One rod, pushed in from behind, must lock a robot's plastic figure to the chassis inside it, and come out again with a common hand tool. Taking the end face of an M6 nut in the front tab as zero and measuring backward, the rod passes an 8.7 mm hole in that tab up to 2 mm, 8.5 mm holes in chassis uprights at 8 to 11 and 411 to 414 mm, 10 mm holes in two battery tray walls at 146 and 333 mm, an 8.7 mm hole in the rear tab at 420 to 423 mm, and a 13 mm hole in the figure's skin at 459 mm, beyond which nothing may stand out. The figure is a moulding that may come out up to 2 mm larger or smaller at front and back alike; the tabs move with it, and the skin's hole may lie anywhere from 455 to 463 mm. The nut is 4.9 mm thick. Either tab may pull up with 125 N while the uprights hold the rod down; the room is dry, the robot shakes all day, and 500 are made a year.

Drawn 8 mm bar in free-cutting steel already fits the holes, so only its ends are worked: turned and threaded at one, drilled and broached at the other, then zinc-plated.

The shoulder draws up against the nut and fixes the rod's place. From there the rod is 454 mm long, so its end lies about 1 mm inside the skin of the smallest figure; a rod that ended 1 mm inside a figure of nominal size would stand about 3 mm out of that one, which is not allowed. In the largest figure the end lies 9 mm deep, and unscrewing still drives it about 3 mm out of the skin, where pliers can grip it. That end has a 4 mm hexagon socket, 5 mm deep, which a key reaches through the skin's hole. In front of the shoulder come a 2 mm relief and 12 mm of M6, enough to pass right through the nut. The nut has no lock of its own, and a plain thread could shake loose in it, so the 5 mm of thread next to the relief get a locking patch after plating. The tightened nut sits on 3 mm of the patch, and the 7 mm of bare thread ahead of it start freely. The patch wears with use: a rod that no longer turns stiffly over its last few millimetres is replaced. The tip has a 1.5 mm chamfer, because it must find six holes that nobody can see.

The 4.6 mm relief is the weakest section. Even if it took the whole 125 N over the 15 mm from upright to the nut's far face in the largest figure, it would see 1,875 / 9.6 mm³ = 195 MPa, and drawn steel of this kind yields above 300 MPa.

CAD program (OpenSCAD, mm):

```openscad
// Lock rod. Its shoulder, on z = 0, is drawn up against the nut in the front lock tab; the pointed thread finds the holes.

$fn = 96;

BRACKET_T = 3;
LOCK_Y = 209;
// The rod ends about 1 inside the skin of the smallest figure. The 5 of thread next to the relief get a locking patch after plating.
LOCK_ROD_D = 8;
LOCK_ROD_END = 243;
LOCK_THREAD = [6, 14];  // diameter, length from the shoulder
LOCK_RELIEF = [4.6, 2];  // diameter, length
LOCK_TIP = 1.5;
LOCK_KEY = [4, 5];  // across flats, depth
KEY_PLAY = 0.06;
CLINCH_SHANK = 0.9;
CHAMFER = 0.5;
eps = 0.01;

LOCK_SHOULDER_Y = CLINCH_SHANK - LOCK_Y - BRACKET_T;
LOCK_ROD_LENGTH = LOCK_ROD_END - LOCK_SHOULDER_Y;

// A drilled hole that runs down from z = 0 and ends in the drill's point.
module blind_hole(d, depth) {
    rotate_extrude()
        polygon([
            [0, -depth - d / 2 / tan(59)],
            [d / 2, -depth],
            [d / 2, eps],
            [0, eps]
        ]);
}

module rod() {
    r = LOCK_ROD_D / 2;
    thread_r = LOCK_THREAD[0] / 2;
    relief_r = LOCK_RELIEF[0] / 2;

    rotate_extrude()
        polygon([
            [0, -LOCK_THREAD[1]],
            [thread_r - LOCK_TIP, -LOCK_THREAD[1]],
            [thread_r, -LOCK_THREAD[1] + LOCK_TIP],
            [thread_r, -LOCK_RELIEF[1]],
            [relief_r, -LOCK_RELIEF[1]],
            [relief_r, 0],
            [r - CHAMFER, 0],
            [r, CHAMFER],
            [r, LOCK_ROD_LENGTH - CHAMFER],
            [r - CHAMFER, LOCK_ROD_LENGTH],
            [0, LOCK_ROD_LENGTH]
        ]);
}

difference() {
    rod();
    translate([0, 0, LOCK_ROD_LENGTH]) {
        blind_hole(LOCK_KEY[0], LOCK_KEY[1] + 2);
        // for a hexagon key to ISO 2936
        translate([0, 0, -LOCK_KEY[1]])
            cylinder(r = (LOCK_KEY[0] + KEY_PLAY) / 2 / cos(30), h = LOCK_KEY[1] + eps, $fn = 6);
    }
}
```
